A fixed tube joins a welding robot's elbow to its wrist, with drive shafts up to 36 mm thick turning inside. Datum is the elbow's end face, 126 mm across, on the tube's axis. The elbow has a 92 mm pilot bore, 7 mm deep, and eight M6 threads on a 112 mm circle, one of them at the top. A long 3 mm hexagon bit must pass through your part's root, parallel to the axis, at 49.8 mm either side and 15.9 mm up, to reach motor screws behind. At the front, 388 mm ahead, a bearing housing of 84 mm diameter goes 31 mm into the tube, and a 70 mm lock nut turns in the 11 mm behind it. The housing is held by six radial M5 countersunk screws, 377 mm from the datum and 60° apart, one of them at the top. The load is a 7 kg tool 805 mm ahead and an 11 kg wrist about 500 mm ahead. Stiffness matters more than strength. The torch works close by, so keep the tube slim. Yearly need: 400.

A hollow tube with a flange and a smooth flare is cast in A356 round a core, then turned at both ends.

It is 96 mm outside with 5.5 mm walls. The tool's 69 N bends it by only about 0.03 mm at its front end. The static moment at the root is 55 + 54 = 109 N m, or 3 MPa in the plain tube.

The root flares to the elbow's 126 mm and has a 6 mm spigot. The eight screws clamp 13 mm of flange. Their heads lie in pockets cast into the flare, where no spot facer fits, so one turned groove faces all eight seats.

Two 6 mm holes through the flange let the driver bit pass.

At the front, a seat of 84 mm bore and 40 mm length takes the bearing housing. Six holes, countersunk to 11.2 mm, keep its screws flush.

The model, in CadQuery:

```python
"""Forearm. x runs forward and z up. The elbow's end face lies at x = 330, the tube's axis at z = 150 and the wrist centre at x = 870."""

import math
import cadquery as cq

FOREARM_Z, FOREARM = 150, 870
LEAD = 0.5  # lead-in chamfer
SLIP = 0.05
CLEAR = {5: 5.5, 6: 6.6}
LAY_R = 1 * (98 + 14) / 2
LAY_TO_MOTOR = 0.8 * (90 + 12) / 2
LAY_ANGLES = {5: (0, 65), 6: (180, 115)}  # from the forearm's axis to the layshaft, and on to the motor
MOTOR_TURN = {5: -3, 6: 3}  # each motor about its own axis, so that its inner screw clears the layshaft's bearing seat
MOTOR_CIRCLE = 63
NECK_X, TUBE_END, TUBE_D, TUBE_BORE, TUBE_FLANGE, TUBE_CIRCLE = 330, 718, 96, 84, 126, 112
TUBE_FLANGE_T, TUBE_FLARE, SCALLOP_D = 13, 66, 13
SEAT_GROOVE_D, SEAT_GROOVE_W = 100, 2  # one groove faces the seats of the forearm's screws, which no spot facer reaches
SPIGOT_D, SPIGOT_L = 92, 6


def polar(r, angle, about=(0, 0)):
    return (about[0] + r * math.cos(math.radians(angle)), about[1] + r * math.sin(math.radians(angle)))


def bolt_circle(d, count, first=0, about=(0, 0)):
    return [polar(d / 2, first + 360 * k / count, about) for k in range(count)]


def along(x):
    """A workplane across the forearm's axis: sketches are (y, height)."""
    return cq.Workplane("YZ", origin=(x, 0, FOREARM_Z))


LAY = {axis: polar(LAY_R, a) for axis, (a, _) in LAY_ANGLES.items()}
WRIST_MOTOR = {axis: polar(LAY_TO_MOTOR, b, LAY[axis]) for axis, (_, b) in LAY_ANGLES.items()}
TUBE_SCREWS = bolt_circle(TUBE_CIRCLE, 8)


def wrist_motor_screws(axis):
    return bolt_circle(MOTOR_CIRCLE, 4, 45 + MOTOR_TURN[axis], WRIST_MOTOR[axis])


DRIVER_HOLES = [min(wrist_motor_screws(axis), key=lambda p: math.hypot(*p)) for axis in (5, 6)]  # a long hexagon bit reaches each motor's inner screw through the flanges
ROLL_SCREW_X = -163  # from the wrist centre

# The tube's section as (x, radius). Its root flares to carry on the line of the elbow housing.
r, bore, spigot = TUBE_D / 2, TUBE_BORE / 2, (SPIGOT_D - SLIP) / 2
flange_edge = (NECK_X + 6, TUBE_FLANGE / 2)
flare_end = (NECK_X + TUBE_FLARE, r)
corners = [
    (NECK_X - SPIGOT_L, bore - 3),
    (NECK_X - SPIGOT_L, spigot),
    (NECK_X, spigot),
    (NECK_X, TUBE_FLANGE / 2),
    flange_edge,
    flare_end,
    (TUBE_END, r),
    (TUBE_END, bore + LEAD),
    (TUBE_END - LEAD, bore),  # wrist seat
    (TUBE_END - 39 + 5 / 7, bore),
    (TUBE_END - 39, bore + 0.5),
    (NECK_X + 50, bore + 0.5),
    (NECK_X + 20, bore - 3),
]
section = (
    cq.Sketch()
    .polygon(corners + corners[:1])
    .vertices(cq.NearestToPointSelector((*flange_edge, 0)))
    .fillet(40)
    .reset()
    .vertices(cq.NearestToPointSelector((*flare_end, 0)))
    .fillet(200)
    .reset()
)
tube = (
    cq.Workplane("XY", origin=(0, 0, FOREARM_Z))
    .placeSketch(section)
    .revolve(360, (0, 0, 0), (1, 0, 0))
)

# The pockets in the flare for the heads of the screws, and for the mouths of the driver holes
heads = NECK_X + TUBE_FLANGE_T
scallop_x = heads + SEAT_GROOVE_W - 0.5
for (y, z), d in [*[(p, SCALLOP_D) for p in TUBE_SCREWS], *[(p, 8.5) for p in DRIVER_HOLES]]:
    scallop = (
        along(scallop_x)
        .center(1.125 * y, 1.125 * z)
        .slot2D(0.25 * math.hypot(y, z) + d, d, math.degrees(math.atan2(z, y)))
        .extrude(NECK_X + TUBE_FLARE + 12 - scallop_x)
    )
    tube = tube.cut(scallop)

# Screw holes and driver holes
tube = tube.cut(along(NECK_X).pushPoints(TUBE_SCREWS).circle(CLEAR[6] / 2).extrude(14))
tube = tube.cut(along(NECK_X).pushPoints(DRIVER_HOLES).circle(6 / 2).extrude(TUBE_FLANGE_T + SEAT_GROOVE_W))

# Screw seats
tube = tube.cut(along(heads).circle(TUBE_FLANGE / 2 + 5).circle(SEAT_GROOVE_D / 2).extrude(SEAT_GROOVE_W))

# Countersunk roll screws
for y, z in bolt_circle(2, 6, 30):
    place = cq.Plane(
        origin=(FOREARM + ROLL_SCREW_X, y * r, FOREARM_Z + z * r),
        xDir=(1, 0, 0),
        normal=(0, y, z),
    )
    tube = tube.copyWorkplane(cq.Workplane(place)).cskHole(CLEAR[5], 11.2, 90, depth=7)

result = tube
```
